The front window of a sewer camera must be held on its O-ring by a part that can be taken off from outside, as windows get scratched. One per camera, 100 a year.

The window is a disc 31 across and 2 thick. It lies in the camera's front, its outer face 2.5 mm below the front surface. Round it the front is recessed to the same level, 45.2 across. Behind it is an O-ring of 26 bore and 1.5 cord, and then a 23.4 opening for the lens, which must not be narrowed. Round the window, at the same level as its outer face, four M3 threads 3.5 deep or more lie on a 37 circle. Four lights, each 9 across, sit 28 from the centre.

The camera is filled with air up to 1 bar above outside, which pushes the window out; 10 m of water pushes it in. Nothing may stand out from the front, where it would scrape the pipe.

Air pressure acts on the O-ring's circle: 0.1 N/mm² on 29 across is 66 N, and the squeezed ring adds its own push. A flat ring under four M3 screws holds that easily, so the surroundings set its sizes.

It is 2.5 thick, level with the camera's front. The bore of 27 covers the window's edge by 2 all round and stays outside the 23.4 lens opening. The outside is 45, which leaves 0.1 all round in the recess and 1 to the lights. The screw heads are countersunk, 6.8 across, and still have 0.3 of flat rim outside them.

The ring lies level with the camera's front and meets grit and sewage, so it is stainless 303, left bare. It is turned from bar, with a 0.5 chamfer at the bore and 0.3 outside, and the four holes are drilled afterwards.

The model, in OpenSCAD:

```openscad
// Window retainer. The bright ring round the lens holds the window against the camera's own air pressure.

$fn = 192;

CLEAR = 3.4;  // M3, ISO 273 medium
RETAINER_D = 45;
RETAINER_T = 2.5;
RETAINER_BORE = 27;
RETAINER_PCD = 37;

lead = 0.3;   // chamfers of the rim
mouth = 0.5;  // chamfers of the bore
sunk = 6.8;   // diameter of the 90 degree countersinks
eps = 0.01;

module ring() {
    r = RETAINER_D / 2;
    bore = RETAINER_BORE / 2;
    rotate_extrude()
        polygon([
            [bore + mouth, 0],
            [r - lead, 0],
            [r, lead],
            [r, RETAINER_T - lead],
            [r - lead, RETAINER_T],
            [bore + mouth, RETAINER_T],
            [bore, RETAINER_T - mouth],
            [bore, mouth]
        ]);
}

// A countersunk through hole, down from z = 0.
module screw_hole() {
    depth = (sunk - CLEAR) / 2;
    rotate_extrude()
        polygon([
            [0, eps],
            [sunk / 2 + eps, eps],
            [CLEAR / 2, -depth],
            [CLEAR / 2, -RETAINER_T - eps],
            [0, -RETAINER_T - eps]
        ]);
}

difference() {
    ring();
    for (a = [45 : 90 : 315])
        rotate([0, 0, a])
            translate([RETAINER_PCD / 2, 0, RETAINER_T])
                screw_hole();
}
```
